At the outer end of each drone arm there is a position lamp, and this is its housing. The arm is a carbon tube, 35 mm outside and 32 mm inside; use its end face as datum.

Outward from there come a round circuit board, 29 mm across and 1.6 mm thick, with its back at 8 mm, and a clear lens. The lens has a skirt of 34.3 mm bore and 37.6 mm outside that starts at 11 mm and can overlap the housing by 3 mm. One 2.5 mm lead reaches the board through the arm.

For transport the arm hangs with the lamp at the bottom, and its upper end is then open to rain and wash water. That water must not reach the board, nor stay in the arm. The tube has a notch 4 mm wide in the underside of its end.

Housing, board and lens will be bonded. 12,000 a year, in full sun.

Water running down the hanging arm decides the shape. A 2 mm bulkhead at the tube's end closes the lamp off from the arm. The lead passes it through a 2.6 mm hole that flares outward, so a drop of glue seals it. A 4 mm slot through the underside of the plug meets the tube's notch and drains the arm; it must be kept free of glue and turned downward when the lamp is fitted.

The housing is moulded in ASA, which stands sunlight, and parts at its shoulder. The plug is 10 mm long and just under 32 mm across, with a lead-in. The shoulder is 38 mm across, so it covers the tube's end.

Six ribs, 6 mm high, hold the board's back at 8 mm. Beyond the shoulder a thin collar, 34.3 mm across and 3 mm long, centres the lens.

The part in build123d (millimetres):

```python
"""Lamp body. Axis z, outward along the arm; the tube's end face lies at z = 42, and the underside is toward -y."""

from build123d import *

DRAFT = 0.6  # mouldings
TUBE_BORE = 32
TUBE_END = 42
SIGNAL_D = 2.5
LAMP_D = 38
LAMP_END = 53
LAMP_BOARD_X = 50
WEEP_W = 4  # a notch under the tube's end and the lamp's plug drains the hanging arm
Z = Vector(0, 0, 1)
ADD = Mode.ADD
CUT = Mode.SUBTRACT


def polygon(points, plane=Plane.XY, r=0):
    with BuildSketch(plane) as sketch:
        Polygon(*points, align=None)
        if r:
            fillet(sketch.vertices(), r)
    return sketch.sketch


def oblong(u0, u1, v0, v1, plane=Plane.XY, r=0):
    (u0, u1), (v0, v1) = sorted((u0, u1)), sorted((v0, v1))
    return polygon([(u0, v0), (u1, v0), (u1, v1), (u0, v1)], plane, r)


def facing(at, way):
    return Plane(origin=at, z_dir=way)


def turn(profile, plane=Plane.XY, mode=ADD):
    """Revolves (radius, height) points about the plane's normal."""
    section = polygon(profile, Plane(plane.origin, x_dir=plane.x_dir, z_dir=-plane.y_dir))
    revolve(section, Axis(plane.origin, plane.z_dir), mode=mode)


def boss(d, places, way, length, lean=0.0, mode=ADD):
    """Round bosses or pins, d across at each place and narrowing by lean along the way."""
    with Locations(*[facing(at, way) for at in places]):
        foot = (Align.CENTER, Align.CENTER, Align.MIN)
        if lean:
            Cone(d / 2, d / 2 - lean * length, length, align=foot, mode=mode)
        else:
            Cylinder(d / 2, length, align=foot, mode=mode)


def block(x0, x1, y0, y1, z0, z1, r=0, taper=0, mode=ADD):
    """A rectangle at z0, drawn to z1."""
    extrude(oblong(x0, x1, y0, y1, Plane.XY.offset(z0), r), z1 - z0, taper=taper, mode=mode)


def ribs(lines, z0, z1, t, taper=DRAFT):
    with BuildPart(mode=Mode.PRIVATE) as net:
        feet = []
        for a, b in lines:
            run = Vector(b) - Vector(a)
            feet.append(oblong(0, run.length, -t / 2, t / 2, Plane(Vector(a) + Z * z0, x_dir=run, z_dir=Z)).face())
        extrude(feet, z1 - z0, taper=taper)
    return net.part


def spun(point, angle):
    return tuple(Vector(point).rotate(Axis.Z, angle))[:2]


r, plug = LAMP_D / 2, TUBE_BORE / 2
with BuildPart() as body:
    turn([(plug - 2, TUBE_END - 10), (plug - 0.5, TUBE_END - 10), (plug - 0.15, TUBE_END - 9.5), (plug - 0.04, TUBE_END),
          (r, TUBE_END), (r - 0.15, LAMP_END), (r - 1.85, LAMP_END), (r - 1.9, LAMP_END + 3),
          (r - 3.3, LAMP_END + 3), (r - 3.5, TUBE_END + 2), (0, TUBE_END + 2), (0, TUBE_END), (plug - 2.2, TUBE_END)])
    fillet([e for e in body.edges().filter_by(GeomType.CIRCLE).filter_by_position(Axis.Z, TUBE_END - 1, TUBE_END + 3) if e.radius < plug - 0.3], 1)
    boss(SIGNAL_D + 0.1, [(0, 0, TUBE_END)], Z, 2, -0.5, CUT)  # the lead's way through the bulkhead, flared for the glue that seals it
    block(-WEEP_W / 2, WEEP_W / 2, -r, 0, TUBE_END, TUBE_END - 10, taper=-DRAFT, mode=CUT)
    add(ribs([(spun((plug - 3.5, 0), a), spun((r - 3, 0), a)) for a in range(0, 360, 60)], TUBE_END + 2, LAMP_BOARD_X, 1.8))  # seats of the board

result = body.part
```
